This part keeps rain and dust out where a round sheet-metal shell meets a flat plate on an outdoor instrument. The shell is 364 mm across with a 2 mm wall, and its square-cut edge stops 2 mm from the plate when the joint is drawn together. Three round struts, 25 mm in diameter, stand on the plate inside the shell, on a radius of 167.5 mm and 120° apart, and touch its wall. The joint is opened now and then for service. An instrument has one such joint at each end of the shell, and five instruments are built a year.

The shell's edge is thin and cut by laser, so the seal has to be soft and forgive small waves. I take 3 mm closed-cell sponge, which the 2 mm gap squeezes by a third.

The ring is as wide outside as the shell, 364 mm, and 352 mm inside. Its 6 mm width holds the 2 mm edge and leaves 4 mm inside it to stick to the plate and keep the ring in shape.

The struts reach out to 180 mm from the centre, into the ring's width, so three 25 mm round notches let them pass. Just 2 mm of sponge remains outside each strut. That is exactly the band under the shell's wall, so the seal still closes all round, but these are its weakest places and the shell has to sit centred. Laser cutting from sheet needs no die for ten rings a year.

CAD program (CadQuery, mm):

```python
"""Lower gasket."""

import cadquery as cq

SKIN = 2
HEAD_D = 364
SPONGE_W = 6
SPONGE_T = 3
STRUT_D = 25
STRUT_R = HEAD_D / 2 - SKIN - STRUT_D / 2

gasket = (
    cq.Workplane("XY")
    .circle(HEAD_D / 2)
    .circle(HEAD_D / 2 - SPONGE_W)
    .extrude(SPONGE_T)
    .polarArray(STRUT_R, 0, 360, 3)
    .circle(STRUT_D / 2)
    .cutThruAll()
)

result = gasket
```
